The rear wall of a 750 mm wide switchgear cubicle has pressure relief flaps, hinged along the top and cut free below by a 2 mm horizontal slit. We need the piece behind that slit: it closes the gap, stops the flap being pushed in, and anchors the two plastic screws that keep it shut until an internal arc breaks them at 250 N each.

Measure from the cubicle's left side, the slit's centre line and the inner face of the 1.9 mm galvanised wall. The M3 screws come through the flap at 187.5 and 562.5 mm, 12 mm above the slit. Side-sheet flanges lie against the wall up to 28 mm and from 722 mm. A gas tank's flange stands 39 mm inside the wall. The wall below the slit is fixed, and the flap above must stay free. We need 1,200 a year, for dry indoor use.

The ledge must be fixed below the slit and only touch the flap above it. I make it from the wall's own 1.9 mm galvanised sheet, laser cut and folded once, and spot weld it to the fixed wall.

Its face is 44 mm high, centred on the slit. That leaves 21 mm behind the flap and about 17 mm of flat below the slit for the welds. It is 692 mm long, 1 mm short of the flange at each end, so the slit is backed almost from side to side.

A flat strip this long would give when someone leans on the flap. The lower edge is therefore folded 25 mm into the cubicle as a rib, which still leaves 14 mm to the tank's flange.

The two screw holes are tapped M3 straight into the sheet. That is nearly four threads of 0.5 mm pitch, and the plastic screw has to break at 250 N anyway, so no nuts are needed.

CAD program (build123d, mm):

```python
"""Wide flap ledge. x runs from the cubicle's left side, z up from the slit's centre line.
The wall's inner face lies at y = 938.1, not at 0, and the rib points into the cubicle, toward -y."""

from build123d import *

WALL = 1.9
BAY = 375
MID = BAY / 2
WIDE = 2 * BAY
DEPTH = 940
REAR_Y = DEPTH - WALL
SIDE_FLANGE = 28
LEDGE_W, LEDGE_RIB, LEDGE_SCREW_V = 44, 25, 12
WAYS = {"+x": Vector(1, 0, 0), "-x": Vector(-1, 0, 0), "+y": Vector(0, 1, 0), "-y": Vector(0, -1, 0), "+z": Vector(0, 0, 1), "-z": Vector(0, 0, -1)}


def facing(point, way):
    """The plane at point whose normal is way; its x lies along x, or along y if way does."""
    return Plane(origin=point, x_dir=(0, 1, 0) if way[1] == "x" else (1, 0, 0), z_dir=WAYS[way])


def at(point, way="+z", turn=0):
    return facing(point, way).location * Rot(0, 0, turn)


def middle(span):
    return (span[0] + span[1]) / 2


def size(span):
    return span[1] - span[0]


def about(centre, width):
    return (centre - width / 2, centre + width / 2)


def block(xs, ys, zs, mode=Mode.ADD):
    with Locations((middle(xs), middle(ys), middle(zs))):
        Box(abs(size(xs)), abs(size(ys)), abs(size(zs)), mode=mode)


def holes(points, axis, d, reach=4):
    """Holes along x, y or z that reach to both sides of the points."""
    with Locations(*[at(p, "+" + axis) for p in points]):
        Hole(d / 2, reach)


def pad(plane, sketch, start, end, mode=Mode.ADD):
    extrude(plane.offset(start) * sketch, amount=end - start, dir=plane.z_dir, mode=mode)


def bent(points, t, r=None):
    """Section of a bent strip: the points run along one face, and the metal lies to their left."""
    r, line = r or t, [Vector(p) for p in points]
    ways = [(b - a).normalized() for a, b in zip(line, line[1:])]
    lefts = [Vector(-w.Y, w.X) for w in ways]
    other = [p + (a + b) * (t / (1 + a.dot(b))) for p, a, b in zip(line, lefts[:1] + lefts, lefts + lefts[-1:])]
    with BuildSketch() as section:
        Polygon(*line, *other[::-1], align=None)
        for k in range(1, len(line) - 1):
            inner, outer = (other[k], line[k]) if ways[k - 1].cross(ways[k]).Z > 0 else (line[k], other[k])
            fillet(section.vertices().sort_by_distance(inner)[0], r)
            fillet(section.vertices().sort_by_distance(outer)[0], r + t)
    return section.sketch


def tray(side, level, first, second, t, flanges):
    """A sheet whose outer face looks toward side at level, and spans the two other axes in x, y, z order.
    flanges: for an edge, the outside height of its flange (negative: folded outward), or (height, return lip). Inner radius t."""
    inward, spans = -WAYS[side], dict(zip([a for a in "xyz" if a != side[1]], (first, second)))
    flat = {a: (lo + 2 * t * ("-" + a in flanges), hi - 2 * t * ("+" + a in flanges)) for a, (lo, hi) in spans.items()}
    flat[side[1]] = (level, level + t * sum(inward))
    block(flat["x"], flat["y"], flat["z"])
    for edge, flange in flanges.items():
        height, lip = flange if isinstance(flange, tuple) else (flange, 0)
        along = next(a for a in spans if a != edge[1])
        corner = {side[1]: flat[side[1]][height < 0], edge[1]: spans[edge[1]][edge[0] == "+"], along: middle(flat[along])}
        plane = Plane(origin=[corner[a] for a in "xyz"], x_dir=WAYS[edge], z_dir=WAYS[edge].cross(inward * height))
        points = [(-3 * t, 0), (0, 0), (0, abs(height))] + [(-lip, abs(height))] * bool(lip)
        pad(plane, bent(points, t), *about(0, size(flat[along])))


def both_sides(width, x):
    return (x, width - x)


def shear_screws(width, z):
    return [(bay + MID, DEPTH, z + LEDGE_SCREW_V) for bay in range(0, width, BAY)]


width = WIDE

with BuildPart() as ledge:
    tray("+y", REAR_Y, both_sides(width, SIDE_FLANGE + 1), about(0, LEDGE_W), WALL, {"-z": LEDGE_RIB})
    holes(shear_screws(width, 0), "y", 3, 3 * WALL)

result = ledge.part
```
